- A cover for the front of a standing robot's right thigh, from knee to hip. It bears only its own weight and the push of a hand.
- Datum: the leg's steel column, 30 mm in diameter; heights above the floor.
- Knee band: ends at 594 mm. A knee disc of 78 mm, centred 13 mm outboard at 580 mm, stands in front of it.
- Pelvis: its edge slopes from 35 mm inboard at 886 mm to 31 mm outboard at 960 mm.
- The back half joins in the plane of the column's axis, and the two hold on the column.
- A flexible light strip, 3 mm wide and 6 deep, shows in front. It curves from 13 mm inboard at 889 mm to 22 mm outboard at 645 mm.
- Lighting leads pass 20.5 mm in front of the axis and 4 mm inboard of it.
- No visible screws. One robot takes one; 50 a year.

The strip's curve and the pelvis slope make this a free-form shell, and 50 a year rule out a mould. PA12 powder gives skin, ribs and bosses in one piece, which is then filled and painted.

The skin is 2.5 mm thick and starts at 594.5 mm, half a millimetre above the knee band. Its inner top corner is cut along the pelvis edge with a small gap, and its lower edge round the knee disc with 0.5 mm.

Two ribs, at 660 and 845 mm, end in saddles for the column. Four tapping screws from the back half pull both covers onto the tube. They end in blind bosses, so nothing shows in front.

The slot for the light is 3 mm wide and goes right through the skin. The strip is 6 mm deep, so it stands on inside as a rib and gives the adhesive more side to hold. A 4.4 mm hole in each rib passes the leads.

The part in build123d (millimetres):

```python
"""Right thigh front. The origin is on the floor midway between the legs: the column's axis stands at x = -93, y = 0, and the front is -y. The part is drawn for the left leg, at +x, and mirrored at the end."""

import functools
import math
from bisect import bisect
from itertools import accumulate
from typing import NamedTuple
from build123d import *

WALL = 2.5  # printed covers
SEAM = 0.5  # between covers
BOSS_D = 11
COLUMN_X = 93
COLUMN_D = 30
CLAMP_SPREAD = 22
THIGH = [(594.5, 57, 151, -44, 44), (608, 53, 154, -47, 47), (635, 52, 157, -51, 50), (680, 46, 162, -56, 54), (725, 40, 163, -60, 58), (770, 34, 162, -63, 61), (815, 31, 160, -64, 63), (848, 31, 157, -64, 63), (875, 42, 153, -61, 61), (900, 56, 146, -55, 55), (925, 70, 136, -45, 45), (953, 88, 121, -27, 27)]
THIGH_CLAMPS = (660, 845)
THIGH_LINE = [(80, 889), (95, 862), (104, 832), (109, 790), (113, 720), (115, 645)]
LIGHT_LINE = (3, 6)
KNEE_X = 106
KNEE_Z = 580
KNEE_D = 78
LIGHT_LEAD = (-4, -20.5)  # the way of the lighting leads past the column
GROIN = ((58, 886), (124, 960))  # the slope on which the thigh meets the pelvis
HEADS = {"ISO4762": lambda d: ({2.5: 4.5, 3: 5.5, 4: 7, 5: 8.5, 6: 10}[d], d), "ISO7380": lambda d: (1.9 * d, 0.55 * d), "TAPPING": lambda d: (1.9 * d, 0.83 * d)}
SPRING_WASHERS, WASHER_PLAY = {3: (3.2, 7, 0.6), 4: (4.3, 9, 1)}, 0.6  # DIN 6796: bore, outside, thickness. This cover's screws have none
CLEARANCE = {2.2: 2.6, 2.5: 2.9, 2.9: 3.4, 3: 3.4, 3.5: 4, 4: 4.5, 5: 5.5, 6: 6.6}


class Screws(NamedTuple):
    """A set of like screws, driven along way; their heads, or the spring washers under them, bear at seat on that axis."""

    standard: str
    d: float
    length: float
    way: str
    seat: float
    spots: list
    washer: bool = False

    @property
    def name(self):
        return {"ISO4762": "Cap screw M", "ISO7380": "Button screw M", "TAPPING": "Tapping screw "}[self.standard] + f"{self.d:g}x{self.length:g}"

    def along(self, depth):
        return self.seat + (depth if self.way[0] == "+" else -depth)


def clamp_screws(heights, x=COLUMN_X):
    return Screws("TAPPING", 3.5, 16, "-y", 6, [(x + s * CLAMP_SPREAD, z) for z in heights for s in (1, -1)])


ADD = Mode.ADD
CUT = Mode.SUBTRACT
FAR = 2000
AXES = dict(x=Vector(1, 0, 0), y=Vector(0, 1, 0), z=Vector(0, 0, 1))
UPRIGHT = Plane((0, 0, 0), x_dir=(0, 0, 1), z_dir=(0, 1, 0))


def across(axis, at):
    """The sketch plane across an axis. Its coordinates are y, z for x; x, z for y; x, y for z."""
    return dict(x=Plane.YZ.offset(at), y=Plane.XZ.offset(-at), z=Plane.XY.offset(at))[axis]


def polygon(points, r=0):
    with BuildSketch() as sketch:
        Polygon(*points, align=None)
        if r:
            fillet(sketch.vertices(), r)
    return sketch.face()


def oblong(width, height, r=0, at=(0, 0)):
    with BuildSketch() as sketch, Locations(at):
        RectangleRounded(width, height, r) if r else Rectangle(width, height)
    return sketch.face()


def prism(face, axis, a, b):
    return Solid.extrude(across(axis, a) * face, AXES[axis] * (b - a))


def slab(face, axis, a, b, mode=ADD):
    add(prism(face, axis, a, b), mode=mode)


def block(xs, ys, zs, mode=ADD, r=0, axis="z"):
    u, v, w = dict(x=(ys, zs, xs), y=(xs, zs, ys), z=(xs, ys, zs))[axis]
    slab(oblong(abs(u[1] - u[0]), abs(v[1] - v[0]), r, (sum(u) / 2, sum(v) / 2)), axis, *w, mode)


def cylinders(d, axis, a, b, spots):
    return [Solid.make_cylinder(d / 2, abs(b - a), Plane(across(axis, min(a, b)).from_local_coords(tuple(p)), z_dir=AXES[axis])) for p in spots]


def rod(d, axis, a, b, spots=((0, 0),), mode=ADD):
    add(cylinders(d, axis, a, b, spots), mode=mode)


def hole(d, axis, a, b, spots=((0, 0),)):
    rod(d, axis, a, b, spots, CUT)


def head_room(screws):
    """The diameter of a counterbore for a screw's head or its washer."""
    return SPRING_WASHERS[screws.d][1] + WASHER_PLAY if screws.washer else round(HEADS[screws.standard](screws.d)[0] + 0.9)


def clear(screws, through, sink=0):
    """Clearance holes, and counterbores that reach sink behind the heads."""
    hole(CLEARANCE[screws.d], screws.way[1], screws.seat, screws.along(through), screws.spots)
    if sink:
        hole(head_room(screws), screws.way[1], screws.seat, screws.along(-sink), screws.spots)


def pilot(screws, start=0, past=1.5):
    """Holes for tapping screws."""
    hole(round(0.8 * screws.d, 1), screws.way[1], screws.along(start), screws.along(screws.length + past), screws.spots)


def bosses(screws, a, b, inside=None, d=BOSS_D):
    """Bosses from a to b on the screws' axis, which end in the wall of a cover if its inside is given."""
    for boss in cylinders(d, screws.way[1], a, b, screws.spots):
        add(boss & inside if inside else boss)


def section(x, y0, y1, z0, z1, n, mid, side=0):
    """The outline across X at x: y0 to y1 wide at height mid, z0 to z1 high. n: 2 an ellipse, 3 full, 6 nearly square."""
    y, half, edges = (y0 + y1) / 2, (y1 - y0) / 2, []
    for high in (z1 - mid, z0 - mid):
        turns = [k * math.pi / 400 for k in range(401)]
        rise = [abs(math.sin(t)) ** (2 / n) if 0 < k < 400 else 0 for k, t in enumerate(turns)]
        fine = [Vector(x, y + half * math.copysign(abs(math.cos(t)) ** (2 / n), math.cos(t)), mid + high * r) for t, r in zip(turns, rise)]
        run = [0, *accumulate((b - a).length for a, b in zip(fine, fine[1:]))]
        spots = [(bisect(run, s := run[-1] * k / 12) - 1, s) for k in range(1, 12)]
        points = [fine[0], *(fine[i] + (fine[i + 1] - fine[i]) * ((s - run[i]) / (run[i + 1] - run[i])) for i, s in spots), fine[-1]]
        ways = [Vector(0, 0, way * high).normalized() * (run[-1] / 12) for way in (1, -1)]
        edges.append(Edge.make_spline(points, ways, parameters=list(range(13)), scale=False))
    return Wire([edges[side < 0], Edge.make_line((x, y0, mid), (x, y1, mid))] if side else edges)


def even(rows):
    """Rows at even steps, on curves that pass through the given ones and never overshoot them."""
    steps = [math.hypot(b[0] - a[0], max(abs(v - u) for u, v in zip(a[1:5], b[1:5]))) for a, b in zip(rows, rows[1:])]
    rates = [[(v - u) / h for u, v in zip(a, b)] for a, b, h in zip(rows, rows[1:], steps)]
    slopes = [rates[0], *([2 * p * q / (p + q) if p * q > 0 else 0 for p, q in zip(a, b)] for a, b in zip(rates, rates[1:])), rates[-1]]
    out, count = [], min(max(round(sum(steps) / 15), 12), 40)
    for i in range(count):
        s, k = i * sum(steps) / (count - 1), 0
        while k < len(steps) - 1 and s > steps[k]:
            s, k = s - steps[k], k + 1
        t, h = s / steps[k], steps[k]
        out.append([(1 + 2 * t) * (1 - t) ** 2 * a + t * (1 - t) ** 2 * h * p + t * t * (3 - 2 * t) * b + t * t * (t - 1) * h * q for a, b, p, q in zip(rows[k], rows[k + 1], slopes[k], slopes[k + 1])])
    return out


@functools.cache
def lofted(rows, wall, side):
    rows = [(*r[:5], r[5] if len(r) > 5 else 2.3, r[6] if len(r) > 6 else 0) for r in rows]
    if wall:
        near = [(rows[max(k - 1, 0)], rows[min(k + 1, len(rows) - 1)]) for k in range(len(rows))]
        rows = [[r[0], *(r[i] + wall * math.hypot(1, (b[i] - a[i]) / (b[0] - a[0])) * (1 if i % 2 else -1) for i in range(1, 5)), r[5], r[6] - side] for r, (a, b) in zip(rows, near)]
        rows[0][0], rows[-1][0] = rows[0][0] - 1, rows[-1][0] + 1
    return Solid.make_loft([UPRIGHT * section(*r, side) for r in even(rows)])


def skin(rows, wall=0.0, side=0):
    """A smooth upright body through rows; with wall, the room inside it; side -1 gives its front half, 1 its back half."""
    return lofted(tuple(rows), wall, side)


def shell(rows, side=0, wall=WALL):
    add(skin(rows, 0, side))
    add(skin(rows, wall, side), mode=CUT)


def ribbon(points, width):
    """A band of even width in x along a smooth line of (x, z) points."""
    sides = [[Vector(x + s * width / 2, z) for x, z in points] for s in (1, -1)]
    return Face(Wire([Edge.make_spline(sides[0]), Edge.make_line(sides[0][-1], sides[1][-1]), Edge.make_spline(sides[1]), Edge.make_line(sides[1][0], sides[0][0])]))


def column_clamps(heights, side, inside, x=COLUMN_X):
    """Ribs with a saddle for the column; the screws draw the two halves of a cover shut on it."""
    screws, ys = clamp_screws(heights, x), (side * SEAM / 2, side * 200)
    for z in heights:
        add(prism(oblong(400, 3, 0, (x, z)), "y", *ys) & inside)
        block((x - CLAMP_SPREAD, x + CLAMP_SPREAD), (ys[0], side * 18), (z - 5, z + 5))
    bosses(screws, ys[0], ys[1] if side > 0 else -14, inside, 10)
    block((-FAR, FAR), (-side * FAR, ys[0]), (-FAR, FAR), CUT)
    for z in heights:
        hole(COLUMN_D, "z", z - 6, z + 6, [(x, 0)])
        if side < 0:
            hole(4.4, "z", z - 6, z + 6, [(x + LIGHT_LEAD[0], LIGHT_LEAD[1])])
    clear(screws, 7, 90) if side > 0 else pilot(screws)


def knee_notch():
    hole(KNEE_D + 2 * SEAM, "y", -100, -12, [(KNEE_X, KNEE_Z)])


def groin(gap=0.0):
    """What the pelvis takes from the thigh."""
    (x0, z0), (x1, z1) = GROIN
    return prism(polygon([(0, z0 - gap), (x0 + gap / 2, z0 - gap), (x1 + gap * 1.4, z1), (0, z1)]), "y", -100, 100)


def thigh_line():
    return prism(ribbon(THIGH_LINE, LIGHT_LINE[0]), "y", -100, -29)


def thigh_half(side):
    with BuildPart() as part:
        shell(THIGH, side)
        add(groin(1), mode=CUT)
        column_clamps(THIGH_CLAMPS, side, skin(THIGH, WALL / 2, side))
        if side < 0:
            knee_notch()
            add(thigh_line(), mode=CUT)
    return part.part


@functools.cache
def make_left_thigh_front():
    return thigh_half(-1)


piece = make_left_thigh_front()

with BuildPart() as part:
    add(piece.mirror(Plane.YZ))

result = part.part
```
